One shaft takes the drive from a toy car's gearbox to the bevel pinion at its rear axle. All distances are from the floor of the gearbox's output socket.

The socket is cross-shaped and 7.4 mm deep, and turns in a plastic bearing of its own with 0.2 mm of play. Plastic bearings, round holes of 4.95 mm, are centred at 11.7 and 19.7. A thrust bush 3.8 long is centred at 25.6 and the pinion, 7.8 long, at 31.6; its teeth mesh with the axle's gear at 33.7. All the cross holes are 4.83 over the tips with 1.84 slots, and two ribs, 4.71 apart (4.67 in the bush), grip the shaft. The rear axle, 4.75 mm thick, crosses at 43.7; don't touch it.

Stall torque is 41 mN m, which puts 7 N on the pinion's teeth at a 6 mm radius. The teeth have 0.2 mm of backlash, so keep the pinion from moving away. Their contact ratio is still 1.2 with all play taken up. Speed is about 660 rpm under load, both ways. A child pushes the shaft through by hand. We build 50,000 cars a year.

The pinion's teeth mesh 14 mm beyond the last bearing, so stiffness picks the material. Under load the shaft rests in that bearing and at the socket's floor, 19.7 mm back; the play keeps it off the bearing between them. With 7 N on the teeth and a second moment of 16.1 mm⁴, an acetal shaft bends 7 x 14² x 33.7 / (3 x 2,800 x 16.1) = 0.34 mm, more than the backlash. Aluminium, at 69,000 MPa, bends 0.014 mm.

The section is constant, so I have the cross profile drawn in 6063-T6 and only saw and chamfer it. It is 4.75 mm over the tips with 1.8 mm arms, which suits the grip ribs and leaves 0.2 mm of play in the bearings. Stiff or not, the shaft can tilt in that play and the socket's, which shifts the teeth by about 0.1 + 0.2 x 14 / 19.7 = 0.24 mm. They stay in mesh at that, but an acetal shaft's bend would more than double it. The tips' edges are rounded to 0.35 mm, since sharp metal edges would scrape the plastic holes as the shaft turns.

It is 39.6 mm long. From the socket's floor it passes right through the pinion and stops 1.7 mm short of the rear axle. Chamfers of 0.4 mm lead it in from either end.

The part in OpenSCAD (millimetres):

```openscad
// Drive axle: z runs along it from its middle, which lies 19.8 mm from the floor of the gearbox's socket.

$fn = 96;

PITCH = 8;
AXLE_D = 4.75;
AXLE_ARM = 1.8;
AXLE_SHORT = 0.4;  // an axle is so much shorter than its pitches
AXLE_CHAMFER = 0.4;
AXLE_EDGE_R = 0.35;  // on the tips of the aluminium axles, which are cold-drawn to 0.015 each way

module drawn_section() {
    offset(r = AXLE_EDGE_R) offset(delta = -AXLE_EDGE_R)
        intersection() {
            union() {
                square([AXLE_D, AXLE_ARM], center = true);
                square([AXLE_ARM, AXLE_D], center = true);
            }
            circle(d = AXLE_D);
        }
}

pitches = 5;

half = (pitches * PITCH - AXLE_SHORT) / 2;
r = AXLE_D / 2;
c = AXLE_CHAMFER;

intersection() {
    linear_extrude(height = 2 * half, center = true)
        drawn_section();
    rotate_extrude()
        polygon([[0, -half], [r - c, -half], [r + c, 2 * c - half], [r + c, half - 2 * c], [r - c, half], [0, half]]);
}
```
